This part is the front wall of a small closed pump impeller, on the side where coolant enters. Heights run along the axis from the vanes' front edges, z = 0, positive toward the back plate.

- Six curved vanes of 304, 0.6 mm thick and 4 mm high, stand on it between radii 18 and 44 mm. It must become one piece with them.
- The back plate is 90 mm across; the two rims should match.
- Coolant enters through a neck that turns inside a fixed ring: bore 32.3 mm, from z = -4.8 to -3.3. Keep 0.2 to 0.4 mm of clearance on diameter.
- Outside radius 17.5 mm, fixed parts begin at z = -2.4. The neck may reach z = -8.
- 3,450 rpm, about 1.3 bar across the stage, water emulsion at 60 °C with fine grit.
- 40,000 a year.

The neck and the disc have to be one smooth, thin wall that welds to 304 vanes, so I draw it from 0.6 mm 304 sheet. At 40,000 a year the press tools pay. Sheet of the vanes' own thickness can be laser welded through from outside, without filler.

The disc is 90 mm across, to match the back plate, and lies from z = 0 to -0.6, which leaves 1.8 mm to the fixed parts below. The neck is 32 mm outside, so it runs in the 32.3 mm ring with 0.3 mm on diameter. It reaches z = -6.1, and the ring therefore sits wholly on its straight part, clear of the bend. Inside, the neck is 30.8 mm, and a 1.8 mm radius leads the coolant from the neck out along the disc. On the sheet's other side that leaves a bend of 1.2 mm, two thicknesses, which suits the draw. The floor of the drawn neck is pierced out last.

CAD program (OpenSCAD, mm):

```openscad
// Shroud.

$fn = 180;

IMPELLER_D = 90;
EYE_D = 32;
EYE_H = 5.5;
VANE_T = 0.6;

BEND_R = 3 * VANE_T;
BEND_STEPS = 24;

function arc(centre, r, from, to) = [
    for (i = [0 : BEND_STEPS])
        let (a = from + (to - from) * i / BEND_STEPS)
            centre + r * [cos(a), sin(a)]
];

// The section of a formed sheet, which lies below and outside its skin line.
module sheet_section(rim_r, eye_r, depth, bend_r, thickness) {
    bend = [eye_r + bend_r, -bend_r];
    polygon(concat(
        [[rim_r, 0]],
        arc(bend, bend_r, 90, 180),
        [[eye_r, -depth], [eye_r + thickness, -depth]],
        arc(bend, bend_r - thickness, 180, 90),
        [[rim_r, -thickness]]
    ));
}

// A round pressing.
rotate_extrude()
    sheet_section(IMPELLER_D / 2, EYE_D / 2 - VANE_T, VANE_T + EYE_H, BEND_R, VANE_T);
```
